- Rear skin of a welding machine's cabinet, carrying its supply connections. Datum: cabinet's middle (x), shop floor (z), mm.
- Fits between side walls 1,086 apart, from z 116 to below the table at 788. Welded to frame tubes at z 118–168 and 728–778.
- Removable panel: 700 × 400 centred on (0, 390); M5 screws at x 0, ±336, z 204 and 576. Two 120 square fans on it reach inside at (±150, 470).
- M25 fittings: (430, 260), (−380, 205), (−380, 255), (−430, 260), (−430, 320), (−430, 400).
- M16 socket (430, 200); M50 gland (−85, 660); 54 mm grommets (30, 690), (400, 620).
- Welded on: a hose guide at (−470, 740), and a tray 114 wide at (215, 600), 50 high, holding 8 kg 110 behind the wall.
- Indoors; 100 a year.

One laser-cut sheet of 2 mm DC01 takes every connection in a single cut, so their positions need no marking out. It is 1,084 mm wide and ends at z 787, 1 mm under the table. The full 1,086 mm would leave no gap between the side walls, and a cabinet welded slightly narrow wouldn't take the sheet. The narrower sheet leaves 1 mm a side for the weld to close.

The service opening is 640 × 340 mm with 10 mm corners. The panel overlaps it by 30 mm all round, and both fans pass through it. Six drilled 6.4 mm holes take M5 clinch nuts, because 2 mm of sheet is too thin for a useful thread and nobody can hold a loose nut inside.

Threaded fittings get 0.4 mm of play: 25.4, 16.4 and 50.4 mm.

The tray's load makes 8 × 9.81 × 0.11 = 8.6 N m. Over its 50 mm height that is a pull of about 170 N. I keep the opening's top at z 560, so the tray is welded to unbroken sheet between the opening and the upper frame tube.

The part in CadQuery (millimetres):

```python
"""Rear wall, drawn flat: x to the right of the cabinet's middle as seen from the front, y up from the shop floor (the brief's z).

z = 0 is the outer face and z = 2 the inner one, which takes the clinch nuts."""

import cadquery as cq

BOTH = (-1, 1)
CLINCH_HOLE = {3: 4.2, 4: 5.4, 5: 6.4, 6: 8.7}
SKIN = 2
CABINET_X = 545
INSIDE_X = CABINET_X - SKIN
SIDE_GAP = 1  # to each side wall, as the cabinet may be welded narrow; the weld closes it
CASTER_H = 104
CASTER_PAD_T = 12
FLOOR_Z = CASTER_H + CASTER_PAD_T
POST_H = 660
FRAME_BOTTOM = FLOOR_Z + SKIN
FRAME_TOP = FRAME_BOTTOM + POST_H
PAD_T = 10
SKIN_TOP = FRAME_TOP + PAD_T - 1
REAR_OPENING, REAR_PANEL, REAR_Z = (640, 340), (700, 400), 390
REAR_SCREWS = [(a * (REAR_PANEL[0] / 2 - 14), REAR_Z + b * (REAR_PANEL[1] / 2 - 14)) for a in (-1, 0, 1) for b in BOTH]
GROMMET_HOLE = 54
SLEEVE_OUTLET, REAR_GROMMETS = (-85, 660), [(30, 690), (400, 620)]
INLET = (430, 260)
GLAND_PLAY = 0.4
INTERLOCK = (INLET[0], 200)
INTERLOCK_THREAD = 16
UNIONS = {"source in": (-380, 205), "source out": (-380, 255), "head in": (-430, 260), "head out": (-430, 320), "gas": (-430, 400)}


opening = (
    cq.Workplane("XY", origin=(0, REAR_Z, 0))
    .rect(*REAR_OPENING)
    .extrude(SKIN)
    .edges("|Z")
    .fillet(10)
)

wall = (
    cq.Workplane("XY")
    .box(2 * (INSIDE_X - SIDE_GAP), SKIN_TOP - FLOOR_Z, SKIN, centered=(True, False, False))
    .translate((0, FLOOR_Z, 0))
    .cut(opening)
    .faces(">Z")
    .workplane(origin=(0, 0, SKIN))
    .pushPoints(REAR_GROMMETS)
    .hole(GROMMET_HOLE)
    .pushPoints([SLEEVE_OUTLET])
    .hole(50 + GLAND_PLAY)
    .pushPoints([INLET, *UNIONS.values()])
    .hole(25 + GLAND_PLAY)
    .pushPoints([INTERLOCK])
    .hole(INTERLOCK_THREAD + GLAND_PLAY)
    .pushPoints(REAR_SCREWS)
    .hole(CLINCH_HOLE[5])
)

result = wall
```
